The rear eye of a robot's counterbalance cylinder swings on a fixed pin. This part closes the pin's free end and retains the bearing. Datum: the outer end of a spacer sleeve, 50.2 mm inside and 58 mm outside, that bears on the bearing's inner ring.

- The pin's end lies 0.5 mm below the datum, with four M8 threads on a 30 mm circle.
- The eye's face also lies 0.5 mm below the datum. It is 120 mm in diameter, with a 90 mm bore that opens outward and holds the sealed bearing.
- The eye swings; this part stands still.
- Axial load from the 40 kg cylinder: 1 kN.
- Cement and flour dust, washing. One per robot, 200 a year.

One disc can do both jobs: press the sleeve against the inner ring and keep dirt off the bearing. It is turned from a slice of S235 bar, drilled and painted.

The underside is plain and flat. The pin's end lies 0.5 mm lower, so the cap meets the sleeve first and the clamping force reaches the bearing's inner ring. The same 0.5 mm keeps it off the swinging eye.

At 108 mm diameter the cap overlaps the 90 mm bore by 9 mm all round, which leaves dust only a narrow gap, and it stays inside the eye's 120 mm outline. Four 9 mm holes match the pin; each M8 screw carries 250 N of the axial load. The disc is 8 mm thick with a 3 mm chamfer round its outer edge.

CAD program (build123d, mm):

```python
"""Pin cap."""

import math
from collections import namedtuple
from functools import cache
from build123d import *

UP = (0, 0, 1)
LEFT = (0, 1, 0)
FRONT = (1, 0, 0)
CLEARANCE = {3: 3.4, 4: 4.5, 5: 5.5, 6: 6.6, 8: 9, 10: 11, 12: 13.5, 16: 17.5, 20: 22, 24: 25}
POINT = 0.3  # length of a drill's point, in diameters
Drilling = namedtuple("Drilling", "at along d depth tap thread pitch ream", defaults=(0, 0, 0, False))


def cleared(spots, along, size, depth):
    return [Drilling(at, along, CLEARANCE[size], depth + 1) for at in spots]


def facing(at, z, x=None):
    """The place at `at` whose z points along `z`."""
    return Location(Plane(at, x or (LEFT if abs(z[0]) > 0.9 else tuple(Vector(FRONT) - Vector(z) * z[0])), z))


def polar(r, angle):
    return r * math.cos(math.radians(angle)), r * math.sin(math.radians(angle))


def spot(place, *at):
    """A point of that place, in the frame that the place is given in."""
    return tuple(round(v, 8) for v in (place * Pos(*at)).position)


def circle(place, r, count, z=0, first=0):
    return [spot(place, *polar(r, first + 360 * k / count), z) for k in range(count)]


def spun(profile, place=Location()):
    """The solid that an outline of (radius, z) sweeps about z."""
    return Solid.revolve(Face(Wire.make_polygon([(r, 0, z) for r, z in profile])), 360, Axis.Z).moved(place)


def outline(corners, plane=Plane.XY):
    """A sketch through corners (x, y) or (x, y, radius)."""
    face = Face(Wire.make_polygon([c[:2] for c in corners]))
    for x, y, radius in (c for c in corners if len(c) > 2):
        face = face.fillet_2d(radius, [face.vertices().sort_by_distance((x, y, 0))[0]])
    return plane * (face if face.normal_at().Z > 0 else -face)


def turn(profile, place=Location(), mode=Mode.ADD):
    revolve(outline(profile, Plane.XZ).moved(place), Axis.Z.located(place), mode=mode)


def drill(*groups):
    for group in groups:
        bits = []
        for h in group:
            mouth = [(h.tap / 2, 0), (h.tap / 2, h.thread), (h.d / 2, h.thread)] if h.tap else [(h.d / 2, 0)]
            bits.append(spun([(0, -3), (mouth[0][0], -3), *mouth[1:], (h.d / 2, h.depth), (0, h.depth + POINT * h.d)], facing(h.at, h.along)))
        add(bits, mode=Mode.SUBTRACT)


CAP_D = 108
CAP_T = 8
CAP_SCREWS = circle(Location(), 15, 4, 0, 45)
CAP_PROFILE = [(0, 0), (CAP_D / 2, 0), (CAP_D / 2, CAP_T - 3), (CAP_D / 2 - 3, CAP_T), (0, CAP_T)]
CAP_HOLES = cleared(CAP_SCREWS, UP, 8, CAP_T)


@cache
def make_pin_cap():
    with BuildPart() as cap:
        turn(CAP_PROFILE)
        drill(CAP_HOLES)
    return cap.part


result = make_pin_cap()
```
